A sheet-metal device box stands on a bench and must come off from outside, without reaching under the bench. Inside it, along each side wall, runs one of these parts; the same part serves left and right. The bench is z 0, y 0 is the middle of the wall, and the wall's inner face is at x 10. M5 screws come up through the bench at x 0, y ±120. M4 screws come through the wall at y ±150, z 10. The box is 422 long inside. If someone shoves it at the top, each part sees about 150 N sideways and 100 N upward. 60 a year, indoors.

Two sets of threads at right angles are all that this part must offer, so a piece of square bar is enough. I saw 20 × 20 aluminium 6061 to 380 and drill and tap it in a jig. The loads are small for it. The lift acts at the wall, 10 mm off the M5 screws' line, and the shove at z 10, so at worst both tip the bar about its lower inner edge: (100 × 20 + 150 × 10) / 10 = 350 N, or 175 N on each M5 screw, which holds several thousand.

The 20 mm section follows from the holes. With the bar's side against the wall at x 10, the M5 screws fall on its centre line, and the M4 threads at z 10 lie at half its height. Each thread has metal all round. The M5 threads are 12 deep and the M4 threads 9.

A length of 380 leaves 40 mm beyond the outer screws, and 21 mm free at each end of the box. Turned end for end, the same bar fits the other wall.

CAD program (FreeCAD, mm):

```python
"""Fixture bar."""

import FreeCAD as App
import Part
from FreeCAD import Vector

PITCH = {2.5: 0.45, 3: 0.5, 4: 0.7, 5: 0.8, 6: 1, 8: 1.25, 10: 1.5, 16: 2}
FIXTURE_BAR, FIXTURE_BAR_L, FIXTURE_SCREW_YS = 20, 380, (-150, 150)


def drill(part, points, direction, d, depth):
    return part.cut([Part.makeCylinder(d / 2, depth, p, direction) for p in points])


def tap(part, points, direction, size, depth):
    """A blind thread, with its core hole three pitches deeper."""
    part = drill(part, points, direction, size, depth)
    return drill(part, points, direction, size - PITCH[size], depth + 3 * PITCH[size])


FIXTURE_BAR_SCREWS = [Vector(0, y, 0) for y in (-120, 120)]


def make_fixture_bar():
    part = Part.makeBox(FIXTURE_BAR, FIXTURE_BAR_L, FIXTURE_BAR,
                        Vector(-FIXTURE_BAR / 2, -FIXTURE_BAR_L / 2, 0))
    part = tap(part, FIXTURE_BAR_SCREWS, Vector(0, 0, 1), 5, 12)
    side_screws = [Vector(FIXTURE_BAR / 2, y, FIXTURE_BAR / 2) for y in FIXTURE_SCREW_YS]
    return tap(part, side_screws, Vector(-1, 0, 0), 4, 9)


result = make_fixture_bar()
Part.show(result)
```
